Inside each end of a moving table, a sliding shoe lays a steel sealing strip (70 × 0.15 mm) flat again after it comes down at 21°, at up to 500 mm/s and in dust; x runs outward from the table's middle and z up from the flat strip. The slopes meet at x = 69.5, and the strip may not bend tighter than 45 mm radius. The table gives a window 73 mm wide with a side slot in each wall, from x = 56.3 to 63.7 and out to y = ±44, with 3.2 mm corners at its floor and 1 mm at its mouth; a ramp ends at x = 55, and the cover above has its roof at z = 18.35 and an end wall from x = 76.05 to 80, down to z = 4.35. A 7.5 mm spring, 14 mm long when fitted, pushes down with 17 N at x = 68, and the shoe must be able to rise 1 mm; 600 a year.

Acetal slides on steel without grease, and 600 a year do not pay for a mould, so the shoe is milled from two sides.

Its sole starts at 21° and runs out through a 50 mm radius. The strip then sees 190,000 × 0.15 / (2 × 50) = 285 MPa, which spring-hard steel stands.

The body is 70 mm wide, as wide as the strip. Two ears, 7 mm long, reach to y = ±43.8 and ride in the table's slots with 0.2 mm of play. They take the strip's drag and leave the shoe free to rise.

At 17 mm high it can lift 1.35 mm before it meets the roof. The spring takes 14 of the 18.35 mm under the roof, so it stands in an 8 mm pocket 12.65 mm deep, over at least 2.1 mm of floor.

A toe 2.5 mm thick reaches under the cover's end wall to wipe the strip. It keeps 0.5 mm of clearance at full lift.

The model, in OpenSCAD:

```openscad
// Presser shoe; here x starts at its heel, 56.5 from the table's middle.

$fn = 96;
eps = 0.01;

lead_in = 0.5;
body_h = 72;
seat_z = 22;
block_h = 24;
strip_w = 70;
recess_h = 0.5;
strip_t = 0.15;
hump_foot_x = 69.5;
hump_angle = 21;
hump_r = 50;
strip_z = body_h - recess_h;
hump_slope = tan(hump_angle);
hump_shift = tan(hump_angle / 2);
pad_h = 23;
slider_z = seat_z + block_h;
table_l = 160;
shelf_h = 21;
cover_end_t = 4;
cover_play = 0.3;
table_z = slider_z + pad_h;
shelf_x = table_l / 2 - cover_end_t;
shoe_x = 56.5;
shoe_h = 17;
toe_h = 2.5;
// each shoe rides by two ears in slots of the table
ear_l = 7;
ear_y = 43.8;
ear_r = 3;
ear_root_r = 2.2;
spring_l = 14;
spring_x = 11.5;
spring_seat_d = 8;
shoe_z = strip_z + strip_t - table_z;
shoe_l = shelf_x - cover_play - shoe_x;
shoe_lift = shelf_h - shoe_z - shoe_h;
toe_x = shoe_l + cover_end_t;
spring_z = shoe_h + shoe_lift - spring_l;
sole_x = hump_foot_x + strip_t * hump_shift - shoe_x;

// A bored seat below z = 0, with a lead-in at its mouth.
module seat_cutter(d, depth) {
    rotate_extrude()
        polygon([
            [0, eps],
            [d / 2 + lead_in + eps, eps],
            [d / 2, -lead_in],
            [d / 2, -depth],
            [0, -depth]
        ]);
}

// Seen along y, from its heel: the sole lays the strip down, and the toe reaches under the cover's end to wipe it.
module shoe_section() {
    steps = 24;
    arc_x = sole_x + hump_r * hump_shift;
    polygon([
        [-eps, (sole_x + eps) * hump_slope],
        for (i = [0 : steps])
            let (a = hump_angle * (1 - i / steps))
            [arc_x - hump_r * sin(a), hump_r * (1 - cos(a))],
        [toe_x, 0],
        [toe_x, toe_h],
        [shoe_l, toe_h],
        [shoe_l, shoe_h],
        [-eps, shoe_h]
    ]);
}

module shoe_outline() {
    offset(r = -ear_root_r) offset(delta = ear_root_r)
        union() {
            // the two ears, at the ends of one bar
            offset(r = ear_r) offset(delta = -ear_r)
                translate([0, -ear_y])
                    square([ear_l, 2 * ear_y]);
            translate([0, -strip_w / 2])
                square([toe_x + eps, strip_w]);
        }
}

difference() {
    intersection() {
        rotate([90, 0, 0])
            linear_extrude(height = 2 * (ear_y + eps), center = true)
                shoe_section();
        translate([0, 0, -eps])
            linear_extrude(height = shoe_h + 2 * eps)
                shoe_outline();
    }
    translate([spring_x, 0, shoe_h])
        seat_cutter(spring_seat_d, shoe_h - spring_z);
}
```
